Between a cylinder's rear head and its valve manifold lies a dry room for sensors, with oil passing through its walls. Places are (x, y) in mm from the main axis, y up.
- Head, in front: 90 mm pilot, 4 mm long; M8 threads at (±19, ±33).
- Manifold, behind: 105 mm pilot, 3 mm long, drawn up by four M6 screws at (±40.7, ±23.5).
- Oil lines of 9 mm: (−25, 0) at up to 9 MPa, (0, −35) at 0.8 MPa. Both neighbours are flat there.
- A sensor lead leaves the head at the centre. Transducers 25 mm high, with 14 mm hexagons, stand on the head at (0, 25) and on the manifold at (25, 0).
- A service cap on the +x side carries a 35 mm board: 36 mm spigot, 49.5 mm flange, M3 screws on a 43 mm circle.
- At most 120 mm across and 70 long; light; dust and spray kept out. 300 a year.

Low mass and many pockets suit 6061 bar. Both pilots are cut on the lathe, then the rest is milled and drilled. The body is 112 mm across and 62 mm long.

The bay, 52 x 38 mm and 47 deep, is shifted 10 mm toward the cap. That makes room for the board and the rear transducer, and leaves metal for the pressure line on the other side. The bay's wall is 4.5 mm beside the line and 2 mm beside its O-ring seat, where 9 × 7 / 2 makes about 32 MPa. An 8 mm floor stays in front, with a 22 mm window for the sensor lead and a 20 mm room for the front transducer.

Both lines have 14 mm O-ring seats at each end. The M8 heads sink 35 mm from the rear, so the manifold covers them. A 5 mm dowel in each face fixes the angle. The cap seats on a 50 mm flat, and its screws are unevenly spaced so that it fits one way only.

The model, in FreeCAD:

```python
"""Sensor housing."""

import math
import FreeCAD as App
import Part
from FreeCAD import Vector


class Thread:
    def __init__(self, d, pitch, core):
        self.d, self.pitch, self.core = d, pitch, core


M3 = Thread(3, 0.5, 2.5)
M6 = Thread(6, 1, 5)


class Step:
    """One tool's share of a hole; depth is that of its full diameter, from the mouth."""

    def __init__(self, kind, d, depth, pitch=0):
        self.kind, self.d, self.depth, self.pitch = kind, d, depth, pitch


class Holes:
    def __init__(self, name, way, mouths, steps):
        self.name, self.way, self.mouths, self.steps = name, way, mouths, steps


FRONT = (0, 0, -1)
REAR = (0, 0, 1)
FAR = (1, 0, 0)
lead_in, drill_point, dowel_grip = 0.4, 118, 0.02


def drill(d, depth):
    return [Step("drill", d, depth)]


def flat(d, depth):
    return [Step("flat", d, depth)]


def countersink(d, floor=0):
    return [Step("sink", d + 2 * lead_in, floor)]


def bored(d, depth):
    return flat(d - 0.5, depth) + [Step("bore", d, depth)]


def reamed(d, depth):
    return drill(d - (0.2 if d < 13 else 0.5), depth + 1) + [Step("ream", d, depth)]


def dowel_seat(d, depth):
    """Reamed under size, so that an m6 dowel is pressed in."""
    return drill(d - 0.2, depth + 1) + [Step("ream", round(d - dowel_grip, 2), depth)] + countersink(d)


def tapped(thread, depth, drilled=None):
    return drill(thread.core, drilled or depth + 2 * thread.pitch) + [Step("tap", thread.d, depth, thread.pitch)]


def on_face(z, *places):
    return [(x, y, z) for x, y in places]


def mirrored(x, y):
    return [(x, y), (-x, y), (-x, -y), (x, -y)]


def on_circle(d, *angles):
    return [(d / 2 * math.cos(math.radians(angle)), d / 2 * math.sin(math.radians(angle))) for angle in angles]


def radial(name, way, d, z, steps):
    """A hole that enters a round piece of diameter d at station z."""
    return Holes(name, way, [(way[0] * d / 2, way[1] * d / 2, z)], steps)


housing_d = 112
housing_len = 62
head_pilot = 4
line_a = (-25, 0)
line_t = (0, -35)
cap_tap = (0, 25)
line_d = 9
line_seat = flat(14, 1.5)
head_screws, clock_pin, pin_d, pin_len = mirrored(19, 33), (-36, -14), 5, 12
tie_circle, tie_angle = 94, 30
tie_screws = mirrored(tie_circle / 2 * math.cos(math.radians(tie_angle)), tie_circle / 2 * math.sin(math.radians(tie_angle)))
pin_hole, pin_seat = reamed(pin_d, pin_len / 2 + 0.5) + countersink(pin_d), dowel_seat(pin_d, pin_len / 2 + 0.5)
head_pilot_d = 90
manifold_pilot_d, manifold_pilot, probe_window = 105, 3, 22
housing_floor = housing_len - manifold_pilot
housing_outside = [(0, housing_d, 1), (housing_len, housing_d, 1)]
housing_inside = [(0, head_pilot_d, 0.5), (head_pilot, head_pilot_d), (head_pilot, probe_window, 0.5), (housing_floor, probe_window),
                  (housing_floor, manifold_pilot_d), (housing_len, manifold_pilot_d, 0.5)]
bay_x, bay_width, bay_height, bay_corner, bay_depth = 10, 52, 38, 8, 47  # dry bay for sensors and board
housing_web = housing_floor - head_pilot
head_screw_sink = 35
hatch_z, hatch_seat, hatch_d, hatch_face, hatch_depth, hatch_lead, cap_circle = 31, 46, 36, 50, 25, 0.8, 43  # on the far side
hatch_sink = housing_d / 2 - hatch_seat
cap_screws = on_circle(cap_circle, 60, 140, 225, 325)  # no two gaps alike, so that the cap screws down one way only
hatch = radial("Hatch", FAR, housing_d, hatch_z, flat(hatch_face, hatch_sink) + [Step("sink", hatch_d + 2 * hatch_lead, hatch_sink)] + bored(hatch_d, hatch_depth))
hatch_screws = Holes("Cap screws", FAR, [(hatch_seat, y, hatch_z - x) for x, y in cap_screws], tapped(M3, 6, 7.5))
housing_pin = Holes("Clocking dowel", REAR, on_face(housing_floor, clock_pin), pin_seat)
housing_holes = [hatch, hatch_screws, housing_pin,
                 Holes("Clocking dowel", FRONT, on_face(head_pilot, clock_pin), pin_hole),
                 Holes("O-ring seats", FRONT, on_face(head_pilot, line_a, line_t), line_seat),
                 Holes("Lines A and T", REAR, on_face(housing_floor, line_a, line_t), line_seat + drill(line_d, housing_web + 1)),
                 Holes("Transducer room", REAR, on_face(housing_floor, cap_tap), drill(20, housing_web + 1)),
                 Holes("Head screws", REAR, on_face(housing_floor, *head_screws), flat(14, head_screw_sink) + drill(9, housing_web + 1)),
                 Holes("Tie screws", REAR, on_face(housing_floor, *tie_screws), tapped(M6, 13) + countersink(M6.d))]


def half_section(outside, inside):
    """The half section of a turned piece, with its chamfers."""
    corners = [*outside, *reversed(inside)]
    places = [Vector(corner[1] / 2, 0, corner[0]) for corner in corners]
    points = []
    for i, (z, d, *edge) in enumerate(corners):
        here = places[i]
        if edge:
            for there in (places[i - 1], places[(i + 1) % len(places)]):
                points.append(here + (there - here).normalize() * edge[0])
        else:
            points.append(here)
    return Part.Face(Part.makePolygon(points + points[:1]))


def hole_shape(steps):
    """The room of a stepped hole, from its mouth down -Z."""
    rooms = []
    for step in steps:
        r, depth = step.d / 2, step.depth
        point = {"drill": r / math.tan(math.radians(drill_point / 2)), "sink": r}.get(step.kind, 0)
        if depth > 0:
            # 1 mm longer, to run clear out of the mouth
            rooms.append(Part.makeCylinder(r, depth + 1, Vector(0, 0, -depth)))
        if point > 0:
            rooms.append(Part.makeCone(0, r, point, Vector(0, 0, -depth - point)))
    room = rooms[0]
    for other in rooms[1:]:
        room = room.fuse(other)
    return room.removeSplitter()


def cut_holes(shape, table):
    for holes in table:
        room = hole_shape(holes.steps)
        turn = App.Rotation(Vector(0, 0, 1), Vector(*holes.way))
        for mouth in holes.mouths:
            shape = shape.cut(room.transformed(App.Placement(Vector(*mouth), turn).toMatrix()))
    return shape


housing = half_section(housing_outside, housing_inside).revolve(Vector(0, 0, 0), Vector(0, 0, 1), 360)
bay = Part.makeBox(bay_width, bay_height, bay_depth,
                   Vector(bay_x - bay_width / 2, -bay_height / 2, housing_floor - bay_depth))
bay = bay.makeFillet(bay_corner, [e for e in bay.Edges if e.BoundBox.ZLength > bay_depth / 2])
housing = housing.cut(bay)
housing = cut_holes(housing, housing_holes)

result = housing.removeSplitter()
Part.show(result)
```
